In the neck of a camera head, a small gearmotor turns the head through spur gears. We need the plate that holds the motor to the neck's floor: 150 a year, in dry gas.

Origin on the head's axis, y toward the motor:
- Gears: module 0.8, 20 teeth on the motor and 62 on the head. The head's clutch slips at 1 N m.
- Motor behind the plate: 6 mm boss, 1.2 mm high, two M2 screws 11 mm apart across.
- Floor: 2.5 mm dowels at (±17.5, 13), M3 threads at (±17, 19).
- Slip ring in front, on the axis: two M2 screws at (±8.5, 0).
- Wires pass at (0, 0) and (0, 22).
- Room: 44 mm wide up to y 43; below y 0, a circle of 27 mm radius.
- The spindle turns 2.7 mm in front of the floor.

What matters is the gears' centre distance, 0.8 × (62 + 20) / 2 = 32.8 mm. The motor's boss sits in a reamed 6 mm hole at that distance. One dowel has a reamed hole; the other has a slot 0.6 mm longer than the dowel is thick, so the plate can't bind between them. All three are cut in one set-up, so the mesh needs no adjusting.

The load is light: 1 N m at the wheel's 24.8 mm pitch radius is 40 N. Thickness is therefore set by the room. Laser-cut stainless, 1.52 mm thick, covers the motor's 1.2 mm boss and leaves nearly 1.2 mm to the turning spindle.

The slip ring's holes are tapped M2 in the plate itself. Two 6.4 mm holes pass the wires. The outline, 42 mm wide and 52 high, keeps at least 1 mm from the neck's walls.

The part in build123d (millimetres):

```python
"""Roll plate."""

from math import atan2, degrees
from build123d import *

CLEAR = {2: 2.4, 2.5: 2.9, 3: 3.4, 4: 4.5, 5: 5.5, 6: 6.6, 8: 9}
PLAY = 0.04  # the slot is so much wider than its dowel
DOWEL_FIT = 0.02  # the reamed hole is so much wider than its dowel, and slips over it
DOWEL_SLOT = 0.6  # a plate's second dowel stands in a slot that is so much longer than the dowel is thick
PILOT_PIN = (2.5, 6)
THIN = 1.52
FINE = 0.8
PINION_TEETH = 20
ROLL_TEETH = 62
SMALL_SCREW_R = 5.5
SMALL_PILOT = 6
ROLL_MOTOR_Y = FINE * (ROLL_TEETH + PINION_TEETH) / 2
ROLL_PLATE_SCREW = (17, 19)
ROLL_PLATE_PIN = (17.5, 13)
SLIP_SCREW_R = 8.5
DOWN = (Align.CENTER, Align.CENTER, Align.MAX)
SIGNS = (1, -1)


def hole(places, d, depth, lead=0):
    """Holes that go down from each place, with a 90 degree lead-in."""
    with Locations(*places):
        Cylinder(d / 2, depth, align=DOWN, mode=Mode.SUBTRACT)
        if lead:
            Cone(d / 2, d / 2 + lead, lead, align=DOWN, mode=Mode.SUBTRACT)


def dowelled(pins, d, thickness):
    """A reamed hole for the first dowel places a plate; a slot for the second, which points at the first, keeps it from turning."""
    (x0, y0), (x1, y1) = pins
    hole([(x0, y0, thickness)], d + DOWEL_FIT, thickness)
    with BuildSketch(mode=Mode.PRIVATE) as s:
        with Locations((x1, y1)):
            SlotOverall(d + DOWEL_SLOT, d + PLAY, rotation=degrees(atan2(y1 - y0, x1 - x0)))
    prism(s.sketch, Plane.XY, 0, thickness, Mode.SUBTRACT)


def outline(points):
    """A flat face through the points; a third number rounds that corner."""
    with BuildSketch(mode=Mode.PRIVATE) as s:
        with BuildLine():
            Polyline(*[p[:2] for p in points], close=True)
        make_face()
        for p in points:
            if len(p) > 2:
                fillet(s.vertices().sort_by_distance((p[0], p[1], 0))[0], p[2])
    return s.sketch


def prism(face, plane, start, end, mode=Mode.ADD):
    """Extrudes a face that is drawn on the plane, between two heights above it."""
    extrude(plane.offset(start) * face, end - start, dir=plane.z_dir, mode=mode)


ROLL_PLATE_WAYS = [(0, 0), (0, 22)]
ROLL_PLATE_SCREWS, ROLL_PLATE_PINS = [[(s * x, y) for s in SIGNS] for x, y in (ROLL_PLATE_SCREW, ROLL_PLATE_PIN)]


def motor_holes(x, y, pins):
    """The motor's pilot and the dowels' hole and slot are cut in one set-up; they set the gears' centres."""
    hole([(x, y, THIN)], SMALL_PILOT, THIN)
    dowelled(pins, PILOT_PIN[0], THIN)
    hole([(x + s * SMALL_SCREW_R, y, THIN) for s in SIGNS], 2.2, THIN)


with BuildPart() as p:
    prism(outline([(-12, -11, 4), (12, -11, 4), (21, 10, 5), (21, 24, 3), (10, 41, 4), (-10, 41, 4), (-21, 24, 3), (-21, 10, 5)]), Plane.XY, 0, THIN)
    motor_holes(0, ROLL_MOTOR_Y, ROLL_PLATE_PINS)
    hole([(x, y, THIN) for x, y in ROLL_PLATE_WAYS], 6.4, THIN)  # wires
    hole([(s * SLIP_SCREW_R, 0, THIN) for s in SIGNS], 2, THIN)  # M2
    hole([(x, y, THIN) for x, y in ROLL_PLATE_SCREWS], CLEAR[3], THIN)

result = p.part
```
